- Bearing for a gripper finger that swings 45° thousands of times between services, unlubricated, in classrooms.
- The finger is a 1.9 mm plate with a 6.5 mm bore. Its tip is 54 mm from the axis and should not visibly droop.
- Datum: the finger's underside. A fixed steel pin, 4.38 mm in diameter, passes through; a frame closes the space above at 12.78 mm.
- Below the finger the pin's head, 6 mm across flats, stops the stack 0.28 mm under the datum.
- Sideways force: up to 25 N at the finger.
- Volume: 3,000 a year, with no mould to be paid for.

A 1.9 mm plate turning directly on the pin would let its tip move 0.12 / 1.9 × 54 = 3.4 mm. A hub 12.9 mm long cuts that to 0.5 mm, so length is the main choice.

Acetal runs dry on steel and machines cleanly. At this volume it is turned from bar: spigot, shoulder and bore in one chucking, which keeps them concentric.

The spigot is 6.56 mm across for a press fit in the finger and 2.1 mm long, so it stands 0.2 mm through the plate. The hub, not the aluminium, then rubs on the pin's head. A 7.5 mm shoulder seats on the finger's top, and the body above it is 10.8 mm long. The whole stack keeps 0.15 mm of end float.

The bore is 4.5 mm, giving 0.12 mm of play on the pin; pressing the spigot in takes up about half of this there. A small countersink leads the pin in.

The part in build123d (millimetres):

```python
"""Finger hub. The finger's long bearing; its shoulder lies on z = 0, the finger's top, 1.9 mm above the datum, and its spigot below."""

from build123d import *

SHEET = 1.52
FINGER_T = 1.9
HORN_FLOOR = 1.2
MICRO_EAR_Z = 17.5
MICRO_EAR_T = 1.8
MICRO_SPLINE_TOP = 29.5
MICRO_TALL = MICRO_SPLINE_TOP + HORN_FLOOR
FRAME_TOP = 10.1
FRAME_BOTTOM = -15.6
FINGER_UNDER = FRAME_BOTTOM - MICRO_EAR_Z - MICRO_EAR_T + MICRO_TALL
FINGER_BORE = 6.5
HUB_D = 7.5
HUB_BORE, HUB_LEAD_IN, HUB_PRESS, HUB_PROUD, HUB_FLOAT = 4.5, 0.25, 0.06, 0.2, 0.15  # pressed into the finger and just through it
PIVOT_EDGE = 0.3
HUB_L = FRAME_TOP - SHEET - FINGER_UNDER - FINGER_T - HUB_FLOAT / 2
ON_FLOOR = (Align.CENTER, Align.CENTER, Align.MIN)
HANGING = (Align.CENTER, Align.CENTER, Align.MAX)

with BuildPart() as hub:
    Cylinder(HUB_D / 2, HUB_L, align=ON_FLOOR)
    Cylinder((FINGER_BORE + HUB_PRESS) / 2, FINGER_T + HUB_PROUD, align=HANGING)
    rims = hub.edges().filter_by(GeomType.CIRCLE).group_by(Axis.Z)
    chamfer(rims[0] + rims[-1], PIVOT_EDGE)
    with Locations(Plane.YX.offset(FINGER_T + HUB_PROUD)):
        CounterSinkHole(HUB_BORE / 2, HUB_BORE / 2 + HUB_LEAD_IN, counter_sink_angle=90)

result = hub.part
```
